- Flat water tank under the rear of a floor-cleaning robot; it feeds a wiping cloth.
- Datum: floor under the robot's middle; x sideways, y rearward, z up.
- Room: y from 41, within radius 162.
- A 1.8 mm cover closes it, with its top against the robot's underside at z 14, and hangs the tank in two rails.
- The cloth needs a flat face at z 3.4.
- The tank slides on from the rear. Each rail has two ledges, z 10.2 to 12, at y 58 to 68 and y 78 to 85, with their inner edges at x ±126.3; the rear one has a front face at y 78 that can hold the tank. It must come off by hand, without tools.
- Two felt wicks, 6.2 mm across, pass through the floor at (±50, 70).
- At least 130 ml. The front edge runs onto door sills.
- 200,000 a year.

Only 8.8 mm of height is left under the cover, so volume has to come from area. The plan fills the rear of the robot: 161 mm radius, 240 mm wide. With 1.8 mm walls the inside is 7 mm high over 23,200 mm², or 162 ml. The front ramp and the fittings take about 12 ml.

The front slopes back 12 mm over its height, so a sill pushes the robot up instead of catching the tank.

ABS suits the spring arms and can be welded to its cover. An arm on each side carries a square barb that overlaps the rear ledge's front face by 0.8 mm, and it can't slip off under a pull. Its 2.4 mm thickness and 22 mm length to the barb keep the strain near 0.6%. Pressing the thumb pad behind it takes about 2.5 N.

Four ribs damp the slosh. Bosses make the wick holes 3 mm long, so the felt is gripped. They stand 1.2 mm above the tank's inner floor, and unbroken they would hold back about 25 ml, so only some 125 ml could reach the felt, 5 ml too little. A 2 mm wide slot right across each boss, down to the inner floor at z 5.2, lets about 150 ml reach it; the floor below still grips the felt all round. Everything draws straight out of the mould.

CAD program (build123d, mm):

```python
"""Water tank."""

import math
from functools import cache
from build123d import *

DRAFT = 0.6  # degrees
FLOOR_Z = 14
TANK_R, TANK_Y, TANK_X, TANK_Z, TANK_WALL, TANK_RAMP = 161, 43, 120, (3.4, FLOOR_Z), 1.8, 12  # 150 ml; its front is a ramp for sills
RAIL_X = (126.3, 129.3, 131.3)
RAIL_Z = (10.2, 12)
LEDGES = ((58, 68), (78, 85))
WICKS = [(50, 70), (-50, 70)]


def rect(x0, x1, y0, y1, r=0):
    with BuildSketch() as sketch:
        with Locations(((x0 + x1) / 2, (y0 + y1) / 2)):
            RectangleRounded(abs(x1 - x0), abs(y1 - y0), r) if r else Rectangle(abs(x1 - x0), abs(y1 - y0))
    return sketch.sketch


def discs(points, d):
    with BuildSketch() as sketch:
        with Locations(*[tuple(p) for p in points]):
            Circle(d / 2)
    return sketch.sketch


def disc(d, x=0, y=0):
    return discs([(x, y)], d)


def outline(*points):
    area = sum(a[0] * b[1] - a[1] * b[0] for a, b in zip(points, points[1:] + points[:1]))
    with BuildSketch() as sketch:
        Polygon(*(points if area > 0 else points[::-1]), align=None)
    return sketch.sketch


def together(sketches):
    first, *rest = sketches
    return first + rest if rest else first


def prism(sketch, z0, z1, angle=DRAFT, on=Plane.XY):
    """The sketch, true to size at z0 and drawn in by the draft angle toward z1."""
    way = 1 if z1 > z0 else -1
    with BuildPart() as body:
        extrude(Pos(0, 0, z0) * sketch, abs(z1 - z0), dir=(0, 0, way))
    solids = body.solids()
    if angle:
        neutral = Plane((0, 0, z0), z_dir=(0, 0, way))
        solids = [s.draft([f for f in s.faces() if abs(f.normal_at().Z) < 0.01], neutral, angle) for s in solids]
    return Part() + [s.moved(on.location) for s in solids]


def pad(sketch, z0, z1, angle=DRAFT, on=Plane.XY):
    add(prism(sketch, z0, z1, angle, on))


def pocket(sketch, z0, z1, angle=DRAFT, on=Plane.XY):
    add(prism(sketch, z0, z1, angle, on), mode=Mode.SUBTRACT)


def tank_outline(inset=0):
    with BuildSketch() as plan:
        add(disc(2 * (TANK_R - inset)) & rect(inset - TANK_X, TANK_X - inset, TANK_Y + inset, 200))
        fillet(plan.vertices().group_by(Axis.Y)[0], 6 - inset)
    return plan.sketch


WICK_D = 6
TANK_LATCH_T, TANK_BARB, TANK_LATCH_Y, THUMB_Y = 2.4, 0.8, (53, 56), (87, 100)  # thickness, catch, root and thumb pad of its two latches


def tank_body(inset, z0):
    """The tank from z0 to its rim, or with an inset the room in it."""
    low, high = TANK_Z[0], TANK_Z[1] - TANK_WALL
    back = inset * math.hypot(TANK_RAMP, high - low) / (high - low)
    ramp = prism(outline((TANK_Y + back - 0.6, high), (TANK_Y + TANK_RAMP + back, low), (0, low), (0, high)), -140, 140, 0, Plane.YZ)
    return prism(tank_outline(inset) if inset else tank_outline() + tank_latch_roots(), high, z0) - ramp


def tank_latch_roots():
    return together([rect(s * (TANK_X - 1), s * (RAIL_X[0] - 0.3), *TANK_LATCH_Y) for s in (1, -1)])


def tank_latches():
    """Arms along both sides; a square barb stands before each rail's rear ledge until the thumb pads are pressed in."""
    out, catch, (y0, y1) = RAIL_X[0] - 0.2, LEDGES[1][0] - 0.1, THUMB_Y
    arm = [(out - TANK_LATCH_T, TANK_LATCH_Y[1] - 1), (out, TANK_LATCH_Y[1] - 1), (out, catch - 6), (RAIL_X[0] + TANK_BARB, catch - 1), (RAIL_X[0] + TANK_BARB, catch), (out, catch),
           (out, y0), (out + 1, y0 + 1), (out + 1, y1), (out - TANK_LATCH_T, y1)]
    return together([outline(*[(s * x, y) for x, y in arm]) for s in (1, -1)])


@cache
def make_water_tank():
    low, high = TANK_Z[0], TANK_Z[1] - TANK_WALL
    with BuildPart() as tank:
        add(tank_body(0, low))
        pad(tank_latches(), RAIL_Z[1] - 0.2, low)
        add(tank_body(TANK_WALL, low + TANK_WALL), mode=Mode.SUBTRACT)
        pad(together([rect(x - 0.6, x + 0.6, TANK_Y + 17, TANK_Y + 55) for x in (-90, -30, 30, 90)]), low + TANK_WALL, high)  # baffles
        slots = together([rect(x - 5, x + 5, y - 1, y + 1) for x, y in WICKS])  # they let the last of the water through the bosses to the felt
        pad(discs(WICKS, WICK_D + 3) - slots, low + TANK_WALL, low + 3, 0)
        pocket(discs(WICKS, WICK_D), low, low + 3, 0)
    return tank.part


result = make_water_tank()
```
